- One side wall of a three-sided machine hull: joins two drive corners and carries the cable inlets. 100 a year.
- Datum: machine centre; n outward, w along the wall, z up from the floor.
- Outer face n 351. Lids rest at z 481, floor and castor plates hang at z 172. M8 at n 326: top w 0, ±70, ±163, ±244; bottom w 0, ±70, ±220, ±270.
- Corners: faces turned 25° inward from w ±308. Five M8 each at z 201 to 449, 62 apart, alternately 22 and 51 mm from that line.
- Two sockets at w ±38, z 252: 29 mm bodies, M4 on a 34 mm square. A plate behind them takes M5 at w 0 and ±210, z 252 ± 37.5.
- Fan-cooled motors inside need air.
- Screws go in from outside; nuts can't be reached once closed.
- Load: the corners pull or push with up to 5.7 kN near the top.

The wall meets lids, floor and both corners, so it is a tray: a web with 48 mm flanges at top and bottom and a wing at each end, turned 25°. It is laser cut from 4.76 mm S235; the wings are bent first, then the flanges.

All 24 M8 joints use clinch nuts pressed into 10.5 mm seats, since nobody can hold a loose nut inside. The seats are drilled after bending, so they stay round and in place.

Three triangular windows, 150 x 130 mm to their sharp corners and 137 x 121 mm as rounded, let the motors' air through and leave sloping struts between them. Above them a 35 mm strip and the top flange remain, about 310 mm² beside a nut's seat, which carry 5.7 kN at 18 MPa. Where the flanges end, 5 mm reliefs with half-round ends keep the bends from starting a crack.

The sockets sit in the solid band below the windows. The six M5 holes take the plate that stiffens the wall against plugging and pulling.

The model, in CadQuery:

```python
"""Socket panel. The origin lies on the web's outer face, at n 351, w 0 and z 172; x runs outward, y along w and z up. Heights in the web's sketch count from the floor."""

from math import cos, radians, sin, tan
import cadquery as cq

LEG_TO_SIDE = 60
PANEL_T = 4.76
CHEEK_T = 6.35
PANEL_R = 5
PANEL_BEND = PANEL_T + PANEL_R
CLEAR = {4: 4.5, 5: 5.5, 6: 6.6, 8: 9, 10: 11, 12: 13, 24: 25}
CLINCH_HOLE = 10.5
GEAR_HALF = 82.5
CHEEK_V = GEAR_HALF + CHEEK_T
CHEEK_CORNER_U = 493
WING_ANGLE = 35
WING_SCREWS = [(57 if k % 2 == 0 else 28, 201 + 62 * k) for k in range(5)]  # from the bend of the drive corner's plate, not from w 308; height
PANEL_N, PANEL_Z, PANEL_FLANGE, PANEL_FLANGE_HALF, PANEL_RELIEF = 351, (172, 481), 48, 298, 5
PANEL_WING_END = 12
PANEL_WINDOW, PANEL_WINDOW_Z, PANEL_WINDOW_PITCH, PANEL_WINDOW_R = (150, 130), 385, 150, 9
RIM_N, CENTRE_SCREW_WS, LID_SCREW_WS, CASTOR_PLATE_WS = 326, (-70, 0, 70), (163, 244), (220, 270)
BACKING_Z = 252
BACKING_SCREWS = (210, 75)
SOCKET_W = 38
SOCKET_HOLE = 30
SOCKET_HOLES = 34


def to_leg(n, w):
    """(u, v) of a point (n, w) on the wall: u runs from the machine's centre out through the nearer drive corner, v across it."""
    a = radians(LEG_TO_SIDE)
    return n * cos(a) + w * sin(a), n * sin(a) - w * cos(a)


to_side = to_leg  # the mapping is a reflection, and so its own inverse


def setback(reach, angle):
    return reach * tan(radians(angle / 2))


def wing(along, out=0):
    """(u, v) on the outer face of the drive corner's plate that this wall's wing is bolted to, counted from that plate's own bend."""
    a = radians(WING_ANGLE)
    return CHEEK_CORNER_U - along * sin(a) + out * cos(a), CHEEK_V + along * cos(a) + out * sin(a)


PANEL_WING_ANGLE = LEG_TO_SIDE - WING_ANGLE
PANEL_CORNER_S = (PANEL_N - to_side(*wing(0, -CHEEK_T))[0]) / sin(radians(PANEL_WING_ANGLE))
PANEL_HALF = to_side(*wing(PANEL_CORNER_S, -CHEEK_T))[1]
RIM_WS = {"top": [*CENTRE_SCREW_WS, *(k * w for w in LID_SCREW_WS for k in (1, -1))], "bottom": [*CENTRE_SCREW_WS, *(k * w for w in CASTOR_PLATE_WS for k in (1, -1))]}


def triangle(size, way, r):
    """A round-cornered window, centred in its height, that points up (1) or down (-1)."""
    base, low = way * size[0] / 2, -way * (size[1] - r) / 2
    return cq.Sketch().polygon([(-base, low), (base, low), (0, low + way * size[1]), (-base, low)]).vertices().fillet(r)


def fold(section, angle, length, half_width, holes):
    """A bend and its flange, drawn in section from the web's edge: x runs on from the web, y into the sheet. Holes are (distance from the bend, place along it)."""

    def on_bend(radius, turn):
        return radius * sin(radians(turn)), PANEL_BEND - radius * cos(radians(turn))

    body = (
        cq.Workplane(section)
        .moveTo(0, 0)
        .threePointArc(on_bend(PANEL_BEND, angle / 2), on_bend(PANEL_BEND, angle))
        .polarLine(length, angle)
        .polarLine(PANEL_T, angle + 90)
        .lineTo(*on_bend(PANEL_R, angle))
        .threePointArc(on_bend(PANEL_R, angle / 2), (0, PANEL_T))
        .close()
        .extrude(half_width, both=True)
    )
    x, y = on_bend(PANEL_BEND, angle)
    start = section.toWorldCoords((x, y))
    x_dir = section.toWorldCoords((x + cos(radians(angle)), y + sin(radians(angle)))) - start
    flange = cq.Plane(origin=start, xDir=x_dir, normal=section.zDir.cross(x_dir))
    drills = cq.Workplane(flange).pushPoints(holes).circle(CLINCH_HOLE / 2).extrude(PANEL_T)
    return body.edges(cq.selectors.ParallelDirSelector(flange.zDir)).fillet(5).cut(drills)


sockets = True

web = cq.Plane(origin=(0, 0, -PANEL_Z[0]), xDir=(0, -1, 0), normal=(-1, 0, 0))
half = PANEL_HALF - setback(PANEL_BEND, PANEL_WING_ANGLE)
(low, high), end = PANEL_Z, PANEL_FLANGE_HALF
bend_low, bend_high = low + PANEL_BEND, high - PANEL_BEND


def along_wing(s):
    return PANEL_CORNER_S - s - setback(PANEL_BEND, PANEL_WING_ANGLE)


panel = (
    cq.Workplane(web)
    .moveTo(0, bend_low)
    .lineTo(end, bend_low)
    .threePointArc((end + PANEL_RELIEF / 2, bend_low + PANEL_RELIEF / 2), (end + PANEL_RELIEF, bend_low))
    .lineTo(end + PANEL_RELIEF, low + 1)
    .lineTo(half, low + 1)
    .lineTo(half, high - 1)
    .lineTo(end + PANEL_RELIEF, high - 1)
    .lineTo(end + PANEL_RELIEF, bend_high)
    .threePointArc((end + PANEL_RELIEF / 2, bend_high - PANEL_RELIEF / 2), (end, bend_high))
    .lineTo(0, bend_high)
    .mirrorY()
    .extrude(PANEL_T)
)
for k in (-1, 0, 1):
    window = (
        cq.Workplane(web)
        .pushPoints([(k * PANEL_WINDOW_PITCH, PANEL_WINDOW_Z)])
        .placeSketch(triangle(PANEL_WINDOW, 1 if k else -1, PANEL_WINDOW_R))
        .extrude(PANEL_T)
    )
    panel = panel.cut(window)

backing = cq.Workplane(web).center(0, BACKING_Z)
panel = panel.cut(backing.rarray(*BACKING_SCREWS, 3, 2).circle(CLEAR[5] / 2).extrude(PANEL_T))
if sockets:
    for w in (SOCKET_W, -SOCKET_W):
        socket = cq.Workplane(web).center(w, BACKING_Z)
        panel = panel.cut(socket.circle(SOCKET_HOLE / 2).extrude(PANEL_T))
        socket = cq.Workplane(web).center(w, BACKING_Z)
        panel = panel.cut(socket.rarray(SOCKET_HOLES, SOCKET_HOLES, 2, 2).circle(CLEAR[4] / 2).extrude(PANEL_T))

for k, y, rim in ((1, bend_high, "top"), (-1, bend_low, "bottom")):
    section = cq.Plane(origin=(0, 0, y - low), xDir=(0, 0, k), normal=(0, -k, 0))
    holes = [(PANEL_N - RIM_N - PANEL_BEND, w) for w in RIM_WS[rim]]
    panel = panel.union(fold(section, 90, PANEL_FLANGE - PANEL_BEND, end, holes))

section = cq.Plane(origin=(0, -half, (high - low) / 2), xDir=(0, -1, 0), normal=(0, 0, -1))
holes = [(along_wing(s), z - (low + high) / 2) for s, z in WING_SCREWS]
side = fold(section, PANEL_WING_ANGLE, along_wing(PANEL_WING_END), (high - low) / 2 - 1, holes)
panel = panel.union(side).union(side.mirror("XZ"))

result = panel
```
